- Job: the bottom of a sealed storage pack for a flat wafer heater. It closes the pack from below and stiffens it.
- On top, centred: a polypropylene board, 350 mm square, 3 mm thick, with 5 mm corner radii. It must not shift.
- Over everything: a 0.15 mm polypropylene film, sealed to this sheet all round the board. The seam is 3 mm wide and starts 2 mm from the board's edge. Outside it, some film must stay loose for gloved fingers to peel.
- Load: the whole pack weighs about 19 N and is carried by two opposite edges. It may sag 3 mm. The vacuum presses board and sheet together.
- Room: 410 mm square, and 5.5 mm high below the board.
- Washed for clean-room use; never heated in service.
- 200 a year.

The film has to seal to this sheet, and the board has to stay put on it. Polypropylene does both: it heat seals to the film and takes ultrasonic spot welds under the board's corners.

The size follows from the border. From the board's edge outward come 2 mm clear, 3 mm of seam and 5 mm of loose film, 10 mm in all, so the sheet is 370 mm square. At the corners almost 10 mm of film stays loose, enough to start the peel.

At 3 mm thick, the sheet makes a 6 mm stack with the board. Pressed together as one, they sag about 1.5 mm over 370 mm under 19 N, half of what is allowed.

It is laser cut from flat stock, which needs no tool for 200 a year. The outline is plain, with 4 mm corner radii and no holes, since a hole inside the seam would let air into the pack.

CAD program (OpenSCAD, mm):

```openscad
// Base sheet. Closes the pack from below and stiffens it; the film is sealed to its border.

$fn = 96;

board = 350;
border = 10;
base = board + 2 * border;
base_t = 3;
base_r = 4;

linear_extrude(base_t)
    offset(r = base_r)
        square(base - 2 * base_r, center = true);
```
